- Ring that moves the three jaws of a 65 mm chuck together, turned by hand with a bar.
- Datum: the chuck body's underside.
- Below it: a 24.96 mm hub to turn on; a 1.2 mm thick circlip, its upper face 7.1 mm down and its lugs reaching 16.4 mm radius; the mounting plate, 11 mm down.
- Above it: a recess from 28 to 58 mm diameter, 5 mm deep.
- The jaws' teeth hang into the recess to 2.9 mm above the datum. They are 1.95 mm thick and 4 mm apart, with flanks curved to 11 mm radius. From jaw to jaw they are staggered by a third of that pitch.
- Clockwise from above must close the jaws. They travel 18.7 mm for the working range.
- Bars: 5 mm across, giving 6.7 N m. The grip must stay when the bar is taken out.
- 1,000 a year; greased, but chips get in.

The grip must hold itself, so the spiral has to be flat. With a 4 mm pitch and a start at 15.5 mm radius, it rises by atan(4 / (2π x 15.5)) = 2.4 degrees at its steepest. Friction of 0.15 holds up to 8.5 degrees.

Without friction, 6.7 N m would give each jaw 6.7 x 2π / 0.004 / 3 = 3,500 N. I expect about a fifth of it, 700 N, still to be tested.

The spiral has three turns. Its rib is 1.9 mm wide, which leaves a 2.1 mm groove for the 1.95 mm teeth. The curved teeth touch the rib only along short lines, so the ring is 42CrMo4, hardened to 45 HRC and ground after turning and milling.

Working through the 18.7 mm takes 4.7 turns. Three bar holes at 120 degrees let the user move the bar on, and a knurled rim lets fingers do the idle part. A 38 mm recess in the back takes the circlip.

CAD program (CadQuery, mm):

```python
"""Scroll. z = 0 is the mounting plate's face, 11 mm below the chuck body's underside."""

from math import cos, dist, pi, radians, sin, tan
import cadquery as cq

EDGE = 0.5
KNURL_PITCH, KNURL_ANGLE, KNURL_DEEP, KNURL_FLANK, KNURL_LAND = 1.2, 30, 0.25, 45, 0.05  # diamond knurl, DIN 82 RGE
CHUCK_D = 65
CHUCK_LOW = 11
CHUCK_EDGE = 0.8
CHUCK_HUB_D = 25
CHUCK_NECK_D = 28
RECESS_D = 58
SCROLL_LOW = 2.5
SCROLL_PLAY = 0.05
SCROLL_BACK_D, SCROLL_BACK = 38, 4  # recess for the circlip
SPIRAL_R, SPIRAL_PITCH, SPIRAL_TURNS, RIB_W, RIB_LOW, RIB_TOP = 15.5, 4, 3, 1.9, 13.7, 15.9
BAR_HOLE = 5.1
BAR_DEEP = 9
BAR_SINK = 6.2
SCROLL_BAR_Z = 6.7
SCROLL_BAR_ANGLE = -15


def polar(r, angle):
    return r * cos(radians(angle)), r * sin(radians(angle))


def radial(r, angle, z):
    """The plane that faces outward at that place on a cylinder about z."""
    return cq.Plane(origin=(*polar(r, angle), z), xDir=(*polar(1, angle + 90), 0), normal=(*polar(1, angle), 0))


SCROLL_BAR_SEATS = [radial(CHUCK_D / 2, SCROLL_BAR_ANGLE + 120 * k, SCROLL_BAR_Z) for k in range(3)]


def profile(*corners):
    """A turned outline from corners (r, z) or (r, z, chamfer)."""
    points = []
    for k, (r, z, *size) in enumerate(corners):
        for other in (corners[k - 1], corners[k + 1]) if size else ():
            share = size[0] / dist((r, z), other[:2])
            points.append((r + (other[0] - r) * share, z + (other[1] - z) * share))
        if not size:
            points.append((r, z))
    return points


SCROLL = profile((0, SCROLL_LOW), (CHUCK_D / 2, SCROLL_LOW, CHUCK_EDGE), (CHUCK_D / 2, CHUCK_LOW - SCROLL_PLAY, CHUCK_EDGE),
                 (RECESS_D / 2 - EDGE, CHUCK_LOW - SCROLL_PLAY), (RECESS_D / 2 - EDGE, RIB_LOW), (0, RIB_LOW))
SCROLL_BORE = profile((0, SCROLL_LOW), (SCROLL_BACK_D / 2, SCROLL_LOW), (SCROLL_BACK_D / 2, SCROLL_BACK), (CHUCK_HUB_D / 2, SCROLL_BACK),
                      (CHUCK_HUB_D / 2, CHUCK_LOW - EDGE, 0.3), (CHUCK_NECK_D / 2 + EDGE, CHUCK_LOW - EDGE), (CHUCK_NECK_D / 2 + EDGE, RIB_TOP), (0, RIB_TOP))


def turned(outline):
    """The outline revolved about z."""
    return cq.Workplane("XZ").polyline(outline).close().revolve(360, (0, 0, 0), (0, 1, 0))


def knurled(blank, d, low, top):
    """The blank with a diamond knurl on its rim, between those heights."""
    count, root = round(pi * d * cos(radians(KNURL_ANGLE)) / KNURL_PITCH), d / 2 - KNURL_DEEP
    half = pi * root / count
    rows = round((top - low) * tan(radians(KNURL_ANGLE)) / half)
    step = (top - low) / rows
    point = (
        cq.Workplane(radial(root - KNURL_LAND, 0, low))
        .polyline([(half - KNURL_LAND, 0), (0, step - KNURL_LAND), (KNURL_LAND - half, 0), (0, KNURL_LAND - step)])
        .close()
        .extrude(KNURL_DEEP + KNURL_LAND, taper=KNURL_FLANK)
        .val()
    )
    points = [
        point.moved(cq.Location((0, 0, row * step), (0, 0, 1), 360 * (k + row / 2) / count))
        for row in range(1, rows)
        for k in range(count)
    ]
    return (
        blank
        .cut(turned([(root, low), (d, low), (d, top), (root, top)]))
        .union(cq.Compound.makeCompound(points))
    )


def bar_hole():
    return turned([(0, -BAR_DEEP - 0.3 * BAR_HOLE), (BAR_HOLE / 2, -BAR_DEEP), (BAR_HOLE / 2, (BAR_HOLE - BAR_SINK) / 2), (BAR_SINK / 2 + EDGE, EDGE), (0, EDGE)])


def spiral(angle, aside=0):
    """A point of the scroll's rib, aside from its middle. The jaws close clockwise, the way that screws the chuck tight on its mounting plate."""
    return polar(SPIRAL_R + SPIRAL_PITCH * angle / 360 + aside, -angle)


rib = cq.Workplane("XY", origin=(0, 0, RIB_LOW)).moveTo(*spiral(0, -RIB_W / 2))
for angle in range(0, 360 * SPIRAL_TURNS, 60):
    rib = rib.threePointArc(spiral(angle + 30, -RIB_W / 2), spiral(angle + 60, -RIB_W / 2))
rib = rib.lineTo(*spiral(360 * SPIRAL_TURNS, RIB_W / 2))
for angle in range(360 * SPIRAL_TURNS, 0, -60):
    rib = rib.threePointArc(spiral(angle - 30, RIB_W / 2), spiral(angle - 60, RIB_W / 2))
rib = rib.close().extrude(RIB_TOP - RIB_LOW)

scroll = turned(SCROLL).cut(turned(SCROLL_BORE)).union(rib)
scroll = knurled(scroll, CHUCK_D, SCROLL_LOW + EDGE, CHUCK_LOW - SCROLL_PLAY - EDGE)
for seat in SCROLL_BAR_SEATS:
    scroll = scroll.cut(bar_hole().val().moved(seat.location))

result = scroll
```
